- Outer shell of a swappable battery worn on the back. It brushes against chair backs, and may be dropped.
- Datum: middle of the pack's front face; x across, y up, z rearward.
- Lid: 175 × 115 mm, from z 0 to 3, with 3.4 mm holes at (±81.5, ±51.5).
- Cell block: two frames 169.4 × 109.4 mm over their tabs, the rear one ending at z 68. The tabs are 20 mm wide in the middle of both ends, and 30 mm wide at x ±39.4 above and below. Without them the frames measure 159.6 × 100.5 mm, with corners rounded to 10.85 mm. The block weighs about 2.0 kg, 1.84 kg of it cells, and must not shift rearward.
- Cells reach z 81 and y ±48.7. Leads cross behind them and need 5 mm.
- Connector: 16 × 8 mm, through the lower wall at x 0, z 9.
- The pack stands on its lower wall.
- Lithium cells inside: the shell must resist fire.
- 60 a year.

At 60 a year a mould can't pay, so the case is printed in PA12 powder, in a flame-retardant grade, and painted outside. It prints with the visible rear face down.

Walls are 2.5 mm. That leaves 170 × 110 mm inside, 0.3 mm round the cell frames. The case runs back to z 90, so 6.5 mm stay behind the cells for the leads.

The two long rear edges are rounded to 18 mm, so that the pack slides off a chair's back. Inside, the radius is 15.5 mm and still clears the outer cells' corners by about 2.5 mm. The ends' edges get 5 mm.

Four corner posts, 8 mm across, take 2.9 mm tapping screws from the lid. Two ledges, 16 mm wide, run from the rear wall to z 68 and hold the cell block from behind. The lower wall has an opening for the connector, 16.6 × 8.6 mm. That leaves 0.3 mm a side. Printed powder strays by 0.2 mm or more, so with a close fit of 0.05 mm a side the connector might not go in without filing. Thin shims centre it in the opening while it is glued in, and the glue fills the gap.

CAD program (CadQuery, mm):

```python
"""Battery case."""

import cadquery as cq

TAPPING_PILOT = {2.2: 1.7, 2.9: 2.3}
BATTERY = (175, 115, 90)
BATTERY_WALL = 2.5
BATTERY_LID_T = 3
BATTERY_SCREWS = (163, 103)
HOLDER_T = 8
HOLDER_ZS = (20, 60)
PLUG, PLUG_Z = (16, 8), 9  # XT60
PLUG_PLAY = 0.3  # a side, for the printer's scatter; glue fills it

width, height, depth = BATTERY


def skin(wall):
    return (
        cq.Workplane("XY", origin=(0, 0, BATTERY_LID_T))
        .rect(width - 2 * wall, height - 2 * wall)
        .extrude(depth - BATTERY_LID_T - wall)
        .edges("|X and >Z")
        .fillet(18 - wall)
        .faces("|X")
        .edges("not <Z")
        .fillet(5 - wall)
    )


posts = (
    cq.Workplane("XY", origin=(0, 0, BATTERY_LID_T))
    .rarray(*BATTERY_SCREWS, 2, 2)
    .circle(8 / 2)
    .extrude(HOLDER_ZS[1] - BATTERY_LID_T)
)
holes = cq.Workplane("XY").rarray(*BATTERY_SCREWS, 2, 2).circle(TAPPING_PILOT[2.9] / 2).extrude(15)

# ledges behind the cell holder
ledges = (
    cq.Workplane("XY", origin=(0, 0, HOLDER_ZS[1] + HOLDER_T))
    .pushPoints([(way * (width / 2 - 4), 0) for way in (-1, 1)])
    .rect(6, 16)
    .extrude(depth - HOLDER_ZS[1] - HOLDER_T - 2)
)

plug = cq.Workplane("XY", origin=(0, -height / 2, PLUG_Z)).box(
    PLUG[0] + 2 * PLUG_PLAY, 2 * BATTERY_WALL, PLUG[1] + 2 * PLUG_PLAY
)

case = skin(0).cut(skin(BATTERY_WALL)).union(posts).cut(holes).union(ledges).cut(plug)

result = case
```
